- Seals the gap between a moving suction throat and the dust bin above it, against 13 kPa of suction.
- Datum: floor under the robot's centre; y rearward, z up; mm.
- Throat: a tapered oblong with 3 mm corners, 54 wide at its front edge (y = 30) and 44 at its rear (y = 45). These sizes hold at z = 30, and the gaps below are counted from them; its walls lean in by 1°, so that its top, at z = 44.5, is 0.25 smaller all round. It rises from a round tunnel of radius 22.3 about y 31, z 19, with a 0.8 fillet at its foot.
- The throat passes up toward an opening in a fixed roof, 4.4 larger than itself all round. The roof's upper face is at z = 49.5.
- The bin is lifted out by hand. In place, its flat floor is at z = 50.7, with an inlet 1.5 larger than the throat all round.
- As the brush rides over a rug, the throat tilts by 7°: its middle rises 5.6, its front edge 4.7 and its rear edge 6.5, and it moves 3.6 forward; it sinks 0.8 when the robot is lifted. The seal must not hold it down.
- Dust, hair and grit; 150,000 a year.

Here the seal has to follow up to 6.5 mm of lift with almost no force, so it is thin silicone, compression moulded in one piece.

Its collar is 1.2 mm thick and 1 mm smaller than the throat's top all round. It is stretched over it by 5%, to grip without glue. A collar only 0.25 mm smaller would be stretched by 1.3%, and the scatter of moulded silicone, about 1%, could take most of that. The collar's lower edge is cut to the round tunnel, so it can straddle it.

From the collar's top a funnel about 0.65 mm thick runs outward as a flat shelf, then rises and widens to just inside the roof's opening. When the throat lifts, the funnel rolls up instead of being compressed like a block.

Along the front edge an opening 4.4 mm larger than the throat is too tight for this at full lift. The throat's top is then level with the roof, and only 4.4 + 0.25 - 3.6 = 1.05 mm is left between it and the opening's edge. The collar alone is 1.2 mm thick, so the funnel would be pinched there and could hold the throat down. The roof's designer is therefore asked to move the front edge of the opening 3 mm forward, with its slanting sides run on in line to meet it. The front of the funnel, rim and lip is drawn 3 mm forward to suit, and doesn't fit the roof without that change. It leaves 2.85 mm ahead of the collar, enough for the funnel's two folded layers of 0.65 mm. The lip then reaches forward to y = 18.4, still under the bin's flat floor, which begins at y = 17.1.

Along the rear edge the funnel needs length instead. There the throat's top ends 1.5 mm above the roof, and the gap between the collar and the opening's edge grows to 4.4 + 0.25 + 3.6 - 1.2 = 7.05 mm. The funnel must then span 7.2 mm. Straight from the collar to the rim it would be only 6.6 mm long, so it would be pulled taut and could hold the throat down. That is what the shelf is for: 2.6 mm outward and 5.5 mm up make 8.1 mm.

The outer rim lies on the roof and ends in a thin lip that stands up to z = 51.2. The bin's floor comes down to 50.7 and bends the lip by 0.5 mm. That seals the joint each time the bin is put back, with nothing to fasten.

The part in CadQuery (millimetres):

```python
"""Bellows. Its collar straddles the tunnel and is stretched over the throat, its funnel rolls up as the module lifts, and the bin bends its lip down."""

import math
import cadquery as cq

WALL = 2
HUMP_WALL = 2.5
THIN_BLEND = 0.8
ROLLER = (31, 19)
TUNNEL_R = 20.3
THROAT, THROAT_TOP, BRUSH_ROOF = (27, 22, 30, 45), 44.5, 47  # half widths at front and rear, front, rear
BIN_STEP = (57, 50.7)
ROOF_AHEAD = 3  # the front edge of the roof's opening lies so much farther forward, to leave the rolled funnel room


def throat_outline(by, z, ahead=0):
    """The throat's outline, grown all round; its front edge is moved so far ahead, and its sides run on in line."""
    front, rear, y0, y1 = THROAT
    r, front = 3 + by, front + ahead * (front - rear) / (y1 - y0 - 6)
    # The centres of the corners, and the way from them to the ends of the sides
    xf, yf, xr, yr = front - 3, y0 + 3 - ahead, rear - 3, y1 - 3
    a = math.atan2(xf - xr, yr - yf)
    dx, dy = r * math.cos(a), r * math.sin(a)
    return (
        cq.Workplane("XY", origin=(0, 0, z))
        .moveTo(-xf, yf - r)
        .lineTo(xf, yf - r)
        .tangentArcPoint((xf + dx, yf + dy), relative=False)
        .lineTo(xr + dx, yr + dy)
        .tangentArcPoint((xr, yr + r), relative=False)
        .lineTo(-xr, yr + r)
        .tangentArcPoint((-xr - dx, yr + dy), relative=False)
        .lineTo(-xf - dx, yf + dy)
        .tangentArcPoint((-xf, yf - r), relative=False)
        .close()
    )


def flare(low, high):
    """The throat's outline, widening from one (offset, height, way ahead) to another."""
    return cq.Workplane(obj=cq.Solid.makeLoft([throat_outline(*low).val(), throat_outline(*high).val()], True))


foot, seat, lip = THROAT_TOP - 3.5, BRUSH_ROOF + HUMP_WALL, BIN_STEP[1] + 0.5

tunnel = cq.Workplane("YZ").center(*ROLLER).circle(TUNNEL_R + WALL + THIN_BLEND + 0.2).extrude(40, both=True)

bellows = (
    throat_outline(-0.05, foot).extrude(THROAT_TOP - foot)
    # A shelf round the collar gives the funnel the length that it needs at the rear
    .union(throat_outline(3, THROAT_TOP - 0.65).extrude(0.65))
    .union(flare((3, THROAT_TOP, 0), (4.2, seat, ROOF_AHEAD)))
    .union(flare((6.6, seat, ROOF_AHEAD), (8.6, lip, ROOF_AHEAD)))
    .cut(throat_outline(-1.25, foot).extrude(THROAT_TOP - foot))
    .cut(tunnel)
    .cut(flare((2.3, THROAT_TOP, -0.2), (3.7, seat + 0.7, ROOF_AHEAD + 0.2)))
    .cut(flare((6.5, seat + 0.7, ROOF_AHEAD), (7.7, lip, ROOF_AHEAD)))
)

result = bellows
```
